This part ties a desktop robot's base together and carries the drive of its moving table. x is from the centre line, y back from the nose's top edge.

It lies on ledges between side members whose inner faces are 390 apart, with M5 threads at x ±186, y 41, 181, 321, 461. The nose has M5 threads at x ±80 and ±160, y 22. The rear panel stands at y 488.5 and is screwed to this part's back edge with M4 at x ±110, 10 above the ledges. A deck sheet lies 20 above the ledges; its four M4 studs, at x ±160, y 42 and 458, pass through this part to nuts below.

The table's bed, 113 wide at its foot (118 above the deck sheet) and 444 long, is centred on y 254. Its underside is 10 below the deck sheet, with M4 screws at x ±28, y 59, 189, 319, 449 and 4 mm dowels at x 28, y 84 and 424. A 57 mm stepper hangs below at y 459.5. The belt's idler holder, at y 61.5, reaches 5 below the bed and has M4 screws at x -9.3 and 7.7, y 82.

Through the deck sheet come the M4 screws of the bed's end plates, at x ±33, y 26 and 482, and the M3 screws of a cable chain's foot, at x -85, y 219 and 228. A home sensor in the bed has M3 screws at x -19.2, y 351 and 370, and its plug passes down between them. Two M4 earth screws go in from below at x 90 and 130, y 436.

Loads are 120 N down and up to 240 N of belt pull between motor and idler. Leads must pass up to a hole in the deck sheet at x -85, y 250, and to its earth stud at x 100, y 390. Cooling air runs below this part, from the base's floor to a fan in the rear panel. Make 300 a year, as light as is sensible.

The ledges and the deck leave exactly 20 mm, so I mill the piece from 20 mm 6061-T6 plate. A folded sheet would need added blocks for the bed's seat, the dowels and the motor.

A trough 10 mm deep takes the bed. It is 130 mm wide for a 113 mm foot, so its 8.5 mm corner radii stay clear of the bed's square corners. The 10 mm floor takes the M4 threads for bed and motor. A well 5 mm deeper lets the idler holder in.

The motor's pilot sits in a 38.3 mm hole, so belt pull passes from motor to idler through one piece of metal. Four windows beside the trough remove about 3.6 kg and let leads through; 7 mm ribs remain along the trough. The M5 heads sink 8 mm, below the deck sheet.

The model, in FreeCAD:

```python
"""Frame plate."""

import FreeCAD as App
import Part
from FreeCAD import Vector

UP = Vector(0, 0, 1)
DOWN = Vector(0, 0, -1)
FRONT = Vector(0, -1, 0)
PITCH = {3: 0.5, 4: 0.7}
CORE = {3: 2.5, 4: 3.3}
CLEAR = {5: 5.5}
HEAD_ROOM = {5: 10}
DOWEL_PRESS, DOWEL_PILOT = 3.98, 3.9  # ISO 2338


def both(a):
    return (-a, a)


def grid(xs, ys):
    return [(x, y) for x in xs for y in ys]


def row(count, pitch, middle=0):
    return [middle + (k - (count - 1) / 2) * pitch for k in range(count)]


def at_z(z, spots):
    return [(x, y, z) for x, y in spots]


BASE_W, BASE_H, BASE_Z, SHEET = 450, 110, 25, 1.5
DECK_Z = BASE_Z + BASE_H
DECK_Y = (14, 488.5)  # depth
SIDE_W = 30
SIDE_X = BASE_W / 2 - SIDE_W
DECK_HALF = SIDE_X - 0.3
FRAME_T, FRAME_SCREW_SINK = 20, 8
FRAME_Z = DECK_Z - SHEET - FRAME_T
FRAME_SCREW_X, FRAME_SCREW_YS = 186, row(4, 140, 251)
NOSE_SCREWS = grid((-160, -80, 80, 160), (22,))
FRAME_WINDOWS = [(x, y) for x in ((-170, -72), (72, 170)) for y in ((52, 215), (238, 420))]
DECK_STUDS = grid(both(160), (42, 458))
FRAME_BONDS = grid((90, 130), (436,))
PANEL_TOP_XS = both(110)
TABLE_Y = 126
TRAVEL = 300
Y_RANGE = (-5, TRAVEL - 5)
NEMA23_PILOT, NEMA23_HOLES = 38.1, grid(both(23.57), both(23.57))
BELT_D = 18.34
IDLER_D = 20
HOLDER_X = (-8, 32)
HOLDER_SCREWS = grid((20.5,), both(8.5))
HOLDER_LUG_X = (-21, -14)  # on Y a screw in the front end plate draws this lug
SENSOR_SCREWS, SENSOR_AHEAD, SENSOR_WAY = grid(both(9.5), (0,)), 14.5, 10.5  # the plug passes through the way
Y_MIDDLE = 254
BED_L = 444
BED_SINK = 11.5
BED_FOOT_W = 113
BED_PLAY = 0.5
TROUGH_R = 8.5
BED_Z = DECK_Z - BED_SINK
BED_SCREWS, Y_MOTOR_Y, HOLDER_SINK = grid(both(28), row(4, 130)), 459.5, 5
BED_DOWELS, BED_DOWEL_IN = grid((28,), both(170)), 7
END_T = 12
END_BOLT_XS = both(33)
SADDLE_L = 92
Y_CHAIN_SCREWS = grid((15, 24), (0,))


def place_at(x, y, turn=0):
    return App.Placement(Vector(x, y, 0), App.Rotation(UP, turn))


def placed(place, spots):
    """Points given in a frame, as seen from outside it."""
    points = [place.multVec(Vector(x, y, 0)) for x, y in spots]
    return [(p.x, p.y) for p in points]


# Places of the Y drive in plan. x runs along the belt from the motor, y toward the clamped strand.
Y_SPAN = 398
Y_FLAG = (Y_MOTOR_Y - TABLE_Y + SADDLE_L / 2, -19.2)
Y_DRIVE = place_at(0, Y_MOTOR_Y, -90)
HOLDER_AT = Y_DRIVE * place_at(Y_SPAN, (BELT_D - IDLER_D) / 2, 180)
SENSOR_AT = Y_DRIVE * place_at(Y_FLAG[0] - Y_RANGE[1] + SENSOR_AHEAD, Y_FLAG[1])
TENSION = placed(HOLDER_AT, [(HOLDER_LUG_X[0], 0)])[0]
TENSION_WELL = ((-16, 14.5), (TENSION[1] - 4.5, HOLDER_AT.Base.y + HOLDER_X[1] + 4.5))
Y_CHAIN_AT = place_at(-85, 204, 90)


def about(middle, spots):
    return [(middle[0] + x, middle[1] + y) for x, y in spots]


def oblong(x, y, r, z):
    """A block between pairs of x, y and z, its upright edges rounded."""
    height = z[1] - z[0]
    block = Part.makeBox(x[1] - x[0], y[1] - y[0], height, Vector(x[0], y[0], z[0]))
    return block.makeFillet(r, [e for e in block.Edges if e.BoundBox.ZLength > height / 2])


def drill(shape, points, way, d, depth):
    return shape.cut([Part.makeCylinder(d / 2, depth, Vector(*p), way) for p in points])


def tap(shape, points, way, m, depth, blind=False):
    shape = drill(shape, points, way, m, depth)
    if blind:
        shape = drill(shape, points, way, CORE[m], depth + 3 * PITCH[m])
    return shape


def counterbore(shape, points, way, m, depth, sink):
    shape = drill(shape, points, way, CLEAR[m], depth)
    return drill(shape, points, way, HEAD_ROOM[m], sink)


def dowel_seats(shape, points, way, depth):
    shape = drill(shape, points, way, DOWEL_PRESS, depth)
    return drill(shape, points, way, DOWEL_PILOT, depth + 0.6)


def through_deck():
    """Screws that pass the deck on their way into the frame plate, by thread."""
    return {4: about((0, Y_MIDDLE), grid(END_BOLT_XS, both((BED_L + END_T) / 2))), 3: placed(Y_CHAIN_AT, Y_CHAIN_SCREWS)}


def bed_opening(r, z):
    """Clears the bed's square corners with corners of that radius."""
    return oblong(both(BED_FOOT_W / 2 + r), row(2, BED_L + 2 * BED_PLAY, Y_MIDDLE), r, z)


floor = BED_Z - FRAME_Z
frame = oblong(both(DECK_HALF), (DECK_Y[0] + 0.3, DECK_Y[1]), 2, (0, FRAME_T))
for x, y in FRAME_WINDOWS:
    frame = frame.cut(oblong(x, y, 12, (0, FRAME_T)))
frame = frame.cut(bed_opening(TROUGH_R, (floor, FRAME_T)))
frame = frame.cut(oblong(*TENSION_WELL, 5.5, (floor - HOLDER_SINK, floor)))
frame = drill(frame, [(0, Y_MOTOR_Y, 0)], UP, NEMA23_PILOT + 0.2, FRAME_T)  # NEMA 23 pilot
frame = counterbore(frame, at_z(FRAME_T, grid(both(FRAME_SCREW_X), FRAME_SCREW_YS) + NOSE_SCREWS), DOWN, 5, FRAME_T, FRAME_SCREW_SINK)
frame = drill(frame, at_z(0, DECK_STUDS), UP, CLEAR[5], FRAME_T)
frame = dowel_seats(frame, at_z(floor, about((0, Y_MIDDLE), BED_DOWELS)), DOWN, BED_DOWEL_IN)
frame = tap(frame, at_z(0, about((0, Y_MIDDLE), BED_SCREWS) + placed(HOLDER_AT, HOLDER_SCREWS)), UP, 4, floor)
frame = tap(frame, at_z(0, placed(SENSOR_AT, SENSOR_SCREWS)), UP, 3, floor)
frame = tap(frame, at_z(0, placed(Y_DRIVE, NEMA23_HOLES) + FRAME_BONDS), UP, 4, floor, blind=True)
for m, spots in through_deck().items():
    frame = tap(frame, at_z(FRAME_T, spots), DOWN, m, 2 * m + 1, blind=True)
frame = drill(frame, [(SENSOR_AT.Base.x, SENSOR_AT.Base.y, 0)], UP, SENSOR_WAY, floor)
frame = tap(frame, [(x, DECK_Y[1], FRAME_T / 2) for x in PANEL_TOP_XS], FRONT, 4, 8, blind=True)

result = frame.removeSplitter()
Part.show(result)
```
